- A robot's cable bundle, 28 mm thick, comes down the base axis close beside a motor. This part stands still and keeps the cables off the motor.
- Datum: underside of the gear housing, on the base axis.
- Held in the housing: a 44 mm H7 bore, 10 mm deep from the underside, ending at a ledge round a 40 mm way.
- Above: a turning sleeve, 34 mm bore, ends 11.5 mm over the datum. The two mustn't touch.
- Beside: the motor's flat side, 20 mm from the axis, down to 129 mm below the datum.
- Below: the bundle bends away 158 mm under the datum.
- The cables are greased; they twist by ±154° and rub.
- 300 a year.

Cables rub here for the arm's whole life, so the part is acetal, which is slippery and kind to cable jackets. It is round throughout and turned from bar.

The motor leaves 20 mm from the axis. A 38 mm tube keeps 1 mm off it, and a 2 mm wall gives a 34 mm bore, in line with the sleeve above and 6 mm wider than the bundle.

The head is 10 mm long and 44.08 mm across. It is pressed into the 44 mm bore up to the ledge and needs no screws. Its top then stays 1.5 mm below the turning sleeve. At 145 mm overall, the tube ends 135 mm below the housing, 6 mm past the motor's rear, so the bundle can't bend back against it. Both mouths of the bore are chamfered where the cables enter and leave.

The model, in FreeCAD:

```python
"""Cable guard. Origin on the axis at the top of the head, 10 mm above the datum; +z points down."""

import FreeCAD as App
import Part
from FreeCAD import Vector


def tight(d):
    """A shaft that is pressed into an H7 seat: larger by twice the tolerances of H7 and h6."""
    return d + (0.07 if d <= 30 else 0.08 if d <= 50 else 0.1)


head, head_l, tube, bore, length = 44, 10, 38, 34, 145
r = tight(head) / 2

# half section of (radius, station) corners
profile = [(bore / 2 + 0.8, 0), (r - 0.4, 0), (r, 0.4), (r, head_l - 0.4), (r - 0.4, head_l), (tube / 2, head_l), (tube / 2, length - 0.3), (tube / 2 - 0.3, length),
           (bore / 2 + 0.6, length), (bore / 2, length - 0.6), (bore / 2, 0.8)]

points = [Vector(x, 0, z) for x, z in profile]
face = Part.Face(Part.makePolygon(points + points[:1]))

result = face.revolve(Vector(0, 0, 0), Vector(0, 0, 1), 360)
Part.show(result)
```
